Inside an engraver's arm, loose leads hang over a turning ball screw. Something must keep them off it.

Distances run from the front face of the plate at the arm's front, along the screw's axis.

- Plate: 10 mm thick, with a 16.1 mm bore on the axis, open at both faces. The part is held here only, and nothing may stand out of the front face, where the head seats.
- Screw: 12 mm in diameter, up to 324 rpm. It slides in and out of the part by up to 84 mm.
- Ball nut: its flat face is 89 mm from the datum and moves with the plate.
- Arm's roof: its underside is 22 mm above the axis; the leads, 1.4 to 3.4 mm thick, run between.
- Load: only the leads' weight and a knock during assembly. Oil from the screw.
- 500 a year.

A plain tube shields the screw all round and needs only one end held. I saw it from 18 x 2 mm tube in 6063 and turn down that end.

The 14 mm bore clears the 12 mm screw by 1 mm all round. The outside leaves 13 mm under the roof for the leads. The tube is 87.5 mm long: it starts 0.5 mm behind the plate's front face and stops 1 mm short of the ball nut, too narrow a gap for the thinnest lead.

The spigot is 16 mm across and 9.5 mm long, with 0.1 mm of room in the bore for adhesive. Its shoulder bears on the back of the plate, which sets the tube square. A spigot just as long as the plate is thick would have nothing to spare: if it came out 0.1 mm long, or the plate 0.1 mm thin, it would stand out by 0.1 mm and hold the head off its seat. At 9.5 mm it ends 0.5 mm inside the front face, and stays inside even with the spigot 0.2 mm long and the plate 0.2 mm thin. A 0.3 mm chamfer leads it in. The spigot's wall is 1 mm, enough for a part that carries only leads.

CAD program (CadQuery, mm):

```python
"""Screw guard."""

import cadquery as cq

ARM_PLATE_T = 10
GUARD_TUBE, GUARD_SPIGOT = (14, 18, 88), 16  # over the Y screw, from the arm plate to the ball nut; its shoulder bears on the plate
GUARD_START = 0.5  # the spigot ends this far inside the plate's front face, clear of the head's seat


def turned(profile):
    """A profile of (diameter, z), revolved about z."""
    return cq.Workplane("XZ").polyline([(d / 2, z) for d, z in profile]).close().revolve(360, (0, 0), (0, 1))


bore, d, end = GUARD_TUBE  # end: from the plate's front face
result = turned([(bore, GUARD_START), (GUARD_SPIGOT - 0.6, GUARD_START), (GUARD_SPIGOT, GUARD_START + 0.3), (GUARD_SPIGOT, ARM_PLATE_T), (d, ARM_PLATE_T), (d, end), (bore, end)])
```
